A rotary table is locked by oil at 35 bar. We need the ring piston that presses a thin steel plate upward against the brake disc; 20 a year.

Heights are from the base's deck, on which it rests when released; radii are from the table's axis.
- Cylinder: ring groove, radius 392 to 424 mm, 37 mm deep. An O-ring in its inner wall, 22 mm down, seals there; the outer wall has none.
- Bleed tube: 8 mm across, 14 mm up from the groove's floor, at x -403.6, y 60 mm. Air must collect there.
- Plate: underside at 34.75 mm, to be pressed from radius 386 to 430 mm only, after 0.4 mm of free travel. Then 0.5 mm more.
- 18 return springs, 16 mm across, at radius 366 mm from 10°, reaching down to 6 mm.
- Two 16 mm guide pins, 25 mm high, same radius, at 0° and 160°.
- Fixed walls: radius 346 and 445 mm.

The plate keeps the disc's torque off the piston.

The oil pushes with 2π x 408 x 32 mm x 3.5 N/mm² = 287 kN. The pad, radius 386 to 430 mm, has the same mean radius as the cylinder, 408 mm, so the push does not tip the ring's section.

The pad stands 8.35 mm above the inner flange, which leaves the plate free to bend there. The flange is 26 mm thick and holds the springs in pockets 20 mm deep. Its two pin holes are 16.5 mm wide, because the pins only set the angle.

The stem is 36 mm long with 0.15 mm of play at each wall. It carries the outer O-ring. A pocket over the bleed tube is the highest place of the oil room, and a slot across the stem's end leads air to it. The slot is only 2 mm deep, so it ends in the mouth of the lead-in and does not scrape the inner O-ring. Some air therefore stays above the slot: about 17 cm³ in the lead-ins and gaps under the two seals, and 25 to 40 cm³ in the seals' grooves, under the O-rings. 35 bar presses it all to less than 2 cm³. Each clamping so takes 40 to 60 cm³ of oil more than the 74 cm³ for the piston's 0.9 mm of travel, but it costs no force.

I turn it from a rolled 42CrMo4 ring. Nitriding hardens the sliding faces with little distortion; stem and pad are then ground. Three M10 threads take lifting eyes.

The part in build123d (millimetres):

```python
"""Clamp piston. Its origin is the middle of the face that rests on the deck."""

from math import cos, radians, sin, sqrt
from build123d import *

PITCH = {4: 0.7, 5: 0.8, 6: 1, 8: 1.25, 10: 1.5, 12: 1.75, 16: 2, 24: 3, 30: 3.5, 36: 4}  # ISO 261
CORE = {4: 3.3, 5: 4.2, 6: 5, 8: 6.8, 10: 8.5, 12: 10.2, 16: 14, 24: 21, 30: 26.5, 36: 32}
CLEAR = {4: 4.5, 5: 5.5, 6: 6.6, 8: 9, 10: 11, 12: 13.5, 16: 17.5, 24: 26, 30: 33}  # ISO 273
SINK = {4: 8, 5: 10, 6: 11, 8: 15, 10: 18, 12: 20, 16: 26, 24: 40, 30: 50}  # DIN 974
PIPE = {"G1/4": (13.16, 1.337, 11.8, 14), "G3/8": (16.66, 1.337, 15.25, 14), "G1/2": (20.96, 1.814, 19, 17)}
GROOVE = {2: (1.6, 2.8), 3: (2.4, 4.1), 4: (3.2, 5.4), 5.3: (4.3, 7.2)}  # O-ring grooves by cord: depth, width
GROOVE_R = 0.5  # at the floors of the clamp's two
SUNK = {d: d + 1 for d in SINK}  # depth of a counterbore
DOWN = (0, 0, -1)
EDGE = (1, 1)
LEAD_IN = (1, 3)
SEAL_LEAD_IN = (1.6, 6)  # 15 degrees, for the clamp's O-rings
RELIEF, RELIEF_W = 0.5, 3  # undercut at a ground shoulder
BEARING_H = 132
BEARING_Z = 104
DECK_Z = 200
DISC_Z = BEARING_Z + BEARING_H
REACTION_T = 1
DISC_GAP = 0.25
STAND_Z = DISC_Z - DISC_GAP - REACTION_T
CYLINDER_R = 408
CYLINDER_W = 32
STROKE = 0.4
STEM_L = 36
STEM_PLAY = 0.15
PISTON_SEAL_Z = -22
PISTON_CORD = 5.3
PAD_R, PISTON_R, PISTON_FLANGE_T = (386, 430), 350, 26
VENT_POCKET, VENT_SLOT = (14, 14), (8, 2)  # in the stem's end, over the bleed tube: the highest place of the oil space
RETURN_SPRINGS = (366, 18, 10)
SPRING_POCKET = (17, 20)
GUIDE_ANGLES = (0, 160)
GUIDE_HOLE = 16.5
PISTON_EYES = (RETURN_SPRINGS[0], 3, 20)
BLEED_Y = 60


def polar(r, angle):
    return r * cos(radians(angle)), r * sin(radians(angle))


def circle(pattern, z=0):
    """The points of a hole circle."""
    r, count, first = pattern
    return [(*polar(r, first + k * 360 / count), z) for k in range(count)]


def facing(point, way):
    """A place whose z points along way; its x is level."""
    across = (1, 0, 0) if way[0] == way[1] == 0 else (-way[1], way[0], 0)
    return Plane(point, across, way).location


def section(points, plane=Plane.XZ):
    """A closed outline; a third number rounds that corner."""
    with BuildSketch(plane) as sketch:
        with BuildLine():
            Polyline(*[p[:2] for p in points], close=True)
        make_face()
        for u, v, r in [p for p in points if len(p) == 3]:
            fillet(sketch.vertices().sort_by_distance((u, v, 0))[0], r)
    return sketch.sketch


def stepped(z0, *steps, edge=0):
    """The half section of a shaft that starts at z0: (diameter, up to z) in turn, both ends chamfered by edge."""
    points = []
    for d, z1 in steps:
        points += [(d / 2, z0), (d / 2, z1)]
        z0 = z1
    (ra, za), (rb, zb) = points[0], points[-1]
    if edge:
        points = [(ra - edge, za), (ra, za + edge), *points[1:-1], (rb, zb - edge), (rb - edge, zb)]
    return section([(0, za), *points, (0, zb)])


def block(xs, ys, zs, mode=Mode.ADD):
    with Locations((min(xs), min(ys), min(zs))):
        Box(*(abs(b - a) for a, b in (xs, ys, zs)), align=Align.MIN, mode=mode)


def drill(places, *steps):
    """A stepped hole down from each place: (diameter, depth) from the mouth inward."""
    cutter = Solid.revolve(stepped(0, *((d, -depth) for d, depth in steps)).face(), 360, Axis.Z)
    with Locations(*places):
        add(cutter, mode=Mode.SUBTRACT)


def tap(places, d, depth):
    drill(places, (d, depth), (CORE[d], depth + 3 * PITCH[d]))


def counterbore(places, d, through, sink=None):
    drill(places, (SINK[d], sink or SUNK[d]), (CLEAR[d], through))


def lead_in(places, d):
    with Locations(*places):
        Cone(d / 2, d / 2 + LEAD_IN[0], LEAD_IN[1], align=(Align.CENTER, Align.CENTER, Align.MAX), mode=Mode.SUBTRACT)


def port(places, size, *passage):
    d, pitch, core, depth = PIPE[size]
    drill(places, (d, depth), (core, depth + round(3 * pitch)), *passage)


def cut_holes(table):
    """Cuts a piece's hole table: each row gives the places and sizes of like holes."""
    for kind, rows in table.items():
        for row in rows:
            {"tapped": tap, "counterbored": counterbore, "lead_ins": lead_in, "ports": port}.get(kind, drill)(*row)


def seal_groove(r, z, cord):
    """An O-ring's groove in the round face of radius r, which looks outward."""
    depth, width = GROOVE[cord]
    floor, low, high = r - depth, z - width / 2, z + width / 2
    revolve(section([(r, low), (floor, low, GROOVE_R), (floor, high, GROOVE_R), (r, high)]), Axis.Z, mode=Mode.SUBTRACT)


def on_circle(offset, r=CYLINDER_R):
    """How far from the centre line a drilling at this offset passes under the ring cylinder, or under another circle."""
    return sqrt(r**2 - offset**2)


VENT = (-on_circle(BLEED_Y), BLEED_Y)
GUIDE_POINTS = [polar(RETURN_SPRINGS[0], a) for a in GUIDE_ANGLES]


def ground_land(r, length, way, edge):
    """A ground diameter under a shoulder at z 0, from below: lead-in, land, undercut. The metal lies that way from it."""
    root = r + way * RELIEF
    return [(r + way * edge[0], -length), (r, edge[1] - length), (r, -RELIEF_W), (root, RELIEF - RELIEF_W), (root, -RELIEF), (r, 0)]


def piston_faces():
    """The piston's inner and outer side in the half section, from below."""
    inner, outer = CYLINDER_R - CYLINDER_W / 2 + STEM_PLAY, CYLINDER_R + CYLINDER_W / 2 - STEM_PLAY
    pad = STAND_Z - STROKE - DECK_Z
    return ([*ground_land(inner, STEM_L, 1, SEAL_LEAD_IN), (PISTON_R, 0), (PISTON_R, PISTON_FLANGE_T),
             (PAD_R[0] - EDGE[0], PISTON_FLANGE_T), (PAD_R[0], PISTON_FLANGE_T + EDGE[1]), (PAD_R[0], pad)],
            [*ground_land(outer, STEM_L, -1, SEAL_LEAD_IN), (PAD_R[1], 0), (PAD_R[1], pad)])


def piston_holes():
    return {"drilled": [(circle(RETURN_SPRINGS, PISTON_FLANGE_T), SPRING_POCKET), ([(*p, PISTON_FLANGE_T) for p in GUIDE_POINTS], (GUIDE_HOLE, PISTON_FLANGE_T)),
                        ([facing((*VENT, -STEM_L), DOWN)], VENT_POCKET)],
            "tapped": [(circle(PISTON_EYES, PISTON_FLANGE_T), 10, 17)]}


def vent_slot():
    """It crosses the stem's end, and leads air from both sides of the stem to the pocket: x, y and z, each from and to."""
    # its floor ends in the mouth of the lead-in, and passes the inner O-ring without touching it
    (x, y), (width, depth) = VENT, VENT_SLOT
    return (x - CYLINDER_W, x + CYLINDER_W), (y - width / 2, y + width / 2), (-STEM_L - 1, depth - STEM_L)


inside, outside = piston_faces()
with BuildPart() as piston:
    revolve(section(outside + inside[::-1]), Axis.Z)
    seal_groove(CYLINDER_R + CYLINDER_W / 2 - STEM_PLAY, PISTON_SEAL_Z, PISTON_CORD)
    block(*vent_slot(), Mode.SUBTRACT)
    cut_holes(piston_holes())

result = piston.part
```
